When the rear door of this instrument is open, a hand can reach the 230 V terminals on the chassis. Cover them so that a tool is needed to get there, but leave the circuit breaker usable.

Sizes are in mm: x and y from the chamber's axis, with the door toward -y, and heights from the chassis. The live units lie between x = -142 and 60 and forward to y = -181; their terminals are finger-safe. Four M3 standoffs end at y = -274, at x = -151 and -3, heights 57 and 117. The breaker's nose, 35 wide and 41 high, is centred at x = -80, height 78, and reaches y = -277. A drip roof lies over the guard, its underside 147.9 at y = -275, rising 3° forward. Wires come and go round the end at x = -160. Free room ends at x = 75. Indoors, dry; 40 a year.

A hand comes from the door, from the open side at +x and round the end at x = -160, so the guard needs three faces: a rear panel 234 mm wide, and a side and an end, each 89 mm deep. Two folds make them. Without the end face a finger would get in without a tool, for the live units begin 18 mm inside that end. The face stands at x = -162, 1.5 mm clear of the bridges' legs, and begins 10 mm over the chassis. Wires pass under it, or through the 8 mm between its front edge and the cable bridge; its edges are deburred for them. The wiring's designer is asked to lead the mains wires that way, to take the earth wire's tie off the wire bridge's outer edge, and to keep the middle of the thick cable to the common terminal beyond x = -169 along the face.

The guard slides in from the door over wired units, so it can't have a front face. A finger gets in there too: the live units stand 5 mm past the side's front edge. The cable bridge stands before them, with its face at y = -178, but it is open for 129 mm between its legs and ends at x = 6.5. Its designer is asked to leave its sheet whole between the legs and to carry it on to x = 66, 150 mm high, with wire slots at most 10 mm wide; 9 mm then stay open at the side's edge. Until the bridge is closed, the front misses the brief, and only the finger-safe terminals keep a finger off live metal. Finger reach round front and end must then be tested.

It is 1 mm galvanised sheet, laser cut and folded, which needs no paint inside a dry cabinet.

The height is 147.5 mm. That closes the view from above to a gap of 0.4 mm at the rear, which grows to 5 mm along the side, and to 5.5 mm along the end, which stands 2 mm outside the roof. The window is 37 x 43 mm and leaves 1 mm round the breaker's nose, too little for a finger. The nose stands 2 mm out of the sheet, so toggle and test button are free.

Four 3.4 mm holes take M3 screws into the standoffs; removing the guard needs a screwdriver.

The model, in FreeCAD:

```python
"""Mains guard. Screwed before the terminals of rail, breaker and filter; the breaker's nose, with toggle and test button, stands out of its window."""

import math

import FreeCAD as App
import Part
from FreeCAD import Vector


def pair_of(dx, dy, about=(0, 0)):
    return [(about[0] + i * dx / 2, about[1] + i * dy / 2) for i in (-1, 1)]


CLEAR = {2: 2.4, 3: 3.4, 4: 4.5, 5: 5.5, 6: 6.6, 8: 9}  # clearance holes
STANDOFF_H = 10
BREAKER_X = -80
BRIDGE_X = -77
BRIDGE_SPAN = 148
BRIDGE_T = 4
BRIDGES = [(-174, 150, 0), (-268, 142, 180)]  # for the source cables and for the mains wires: y, height, turn
BRIDGE_LEGS = [x for x, _ in pair_of(BRIDGE_SPAN, 0, (BRIDGE_X, 0))]
BREAKER_H = 78
GUARD_X, GUARD_Y, GUARD_T, GUARD_H = (-162, 70), (BRIDGES[1][0] + BRIDGE_T - STANDOFF_H, BRIDGES[0][0] - BRIDGE_T), 1, 147.5
GUARD_WINDOW, GUARD_SCREW_Z = (37, 43), (57, 117)  # the breaker's nose fills the window to 1 all round
GUARD_END_Z = 10  # the end face begins here: wires and the head of a chassis screw pass under it
GUARD_SCREWS = [(x, z) for x in BRIDGE_LEGS for z in GUARD_SCREW_Z]


def folded(x0, x1, y0, y1, t, r):
    """The section of a sheet that lies outside the path (x0, y1), (x0, y0), (x1, y0), (x1, y1), with bends of inside radius r."""

    def bend(x, first, radius):
        """A quarter turn about (x, y0 + r), from the first angle on."""
        start, middle, end = [
            Vector(x, y0 + r, 0) + Vector(math.cos(a), math.sin(a), 0) * radius
            for a in (first, first + math.pi / 4, first + math.pi / 2)
        ]
        return start, end, Part.Arc(start, middle, end).toShape()

    near_start0, near_end0, near_bend0 = bend(x0 + r, -math.pi, r)
    near_start1, near_end1, near_bend1 = bend(x1 - r, -math.pi / 2, r)
    far_start0, far_end0, far_bend0 = bend(x0 + r, -math.pi, r + t)
    far_start1, far_end1, far_bend1 = bend(x1 - r, -math.pi / 2, r + t)
    near = [Vector(x0, y1, 0), Vector(x1, y1, 0)]
    far = [Vector(x0 - t, y1, 0), Vector(x1 + t, y1, 0)]
    return Part.Face(Part.Wire([
        Part.makeLine(near[0], near_start0),
        near_bend0,
        Part.makeLine(near_end0, near_start1),
        near_bend1,
        Part.makeLine(near_end1, near[1]),
        Part.makeLine(near[1], far[1]),
        Part.makeLine(far[1], far_end1),
        far_bend1,
        Part.makeLine(far_start1, far_end0),
        far_bend0,
        Part.makeLine(far_start0, far[0]),
        Part.makeLine(far[0], near[0]),
    ]))


(x0, x1), (rear, front) = GUARD_X, GUARD_Y
guard = folded(x0, x1, rear, front - 8, GUARD_T, GUARD_T).extrude(Vector(0, 0, GUARD_H))

w, h = GUARD_WINDOW
depth = 3 * GUARD_T
window = Part.makeBox(w, depth, h, Vector(BREAKER_X - w / 2, rear - 2 * GUARD_T, BREAKER_H - h / 2))
corners = [e for e in window.Edges if e.BoundBox.YLength > depth / 2]
window = window.makeFillet(1, corners)

# The gap under the end face takes the foot of its bend too, so that the sheet folds cleanly
gap = Part.makeBox(4 * GUARD_T, front - rear, GUARD_END_Z + GUARD_T, Vector(x0 - 2 * GUARD_T, rear - 2 * GUARD_T, -GUARD_T))

screws = [
    Part.makeCylinder(CLEAR[3] / 2, depth, Vector(x, rear - 2 * GUARD_T, z), Vector(0, 1, 0))
    for x, z in GUARD_SCREWS
]
guard = guard.cut([window, gap] + screws)

result = guard
Part.show(result)
```
